Cables in a welding positioner twist up to 187° either way, and at each end of the twisting length they must be gripped so that the twist goes no further. This part is one half of such a grip. A grip holds three cables of 13 mm, one of 7 and one of 6, side by side on a steel plate with two M6 threads 68 apart and 8 deep; the 6 mm earth lead lies 25 from the middle, in line with its terminal. M6 screws 30 long are in stock. Neighbouring grips stand 85 apart, and some are fitted through an opening 84 wide. 240 halves are needed a year.

I want one part for both halves, so every groove runs straight across and the upper half is simply the lower one turned over.

The length is 80, which passes the 84 opening and leaves 5 between neighbours. Between the screw holes the three 13 mm grooves stand at 14 pitch, followed by the 7 mm groove and the earth lead's at 25. That leaves only 1 mm of metal between the thick cables, so I mill the part from 6061 bar; in plastic such thin webs would give.

Each groove's centre lies 0.3 outside the parting face, so each half presses 0.3 into the jacket before the faces meet. The grip is then set by the metal and not by how hard the screws are turned.

Each half is 12 thick. Two make 24, and a 30 mm screw enters the plate by 6, short of the thread's end. Tumbling takes off the edges that would cut a jacket.

The part in OpenSCAD (millimetres):

```openscad
// Cable clamp.

$fn = 96;

CLEAR_M6 = 6.6;

THICK = 13;
THIN = 7;
EARTH_LEAD = 6;
CLAMP_BITE = 0.3;  // each half of a clamp presses this far into a cable's jacket
CLAMP_LONG = 80;
CLAMP_WIDE = 20;
CLAMP_T = 12;
CLAMP_SCREWS = [for (side = [-1, 1]) [side * 34, 0]];
EARTH_GROOVE = 25;
GROOVES = [[-23, THICK], [-9, THICK], [5, THICK], [16.5, THIN], [EARTH_GROOVE, EARTH_LEAD]];

eps = 0.01;

module groove(d) {
    rotate([90, 0, 0])
        cylinder(d = d, h = CLAMP_WIDE + 2 * eps, center = true);
}

module clamp() {
    difference() {
        translate([-CLAMP_LONG / 2, -CLAMP_WIDE / 2, -CLAMP_T])
            cube([CLAMP_LONG, CLAMP_WIDE, CLAMP_T]);

        for (g = GROOVES)
            translate([g[0], 0, CLAMP_BITE])
                groove(g[1]);

        for (p = CLAMP_SCREWS)
            translate([p[0], p[1], -CLAMP_T - eps])
                cylinder(d = CLEAR_M6, h = CLAMP_T + 2 * eps);
    }
}

clamp();
```
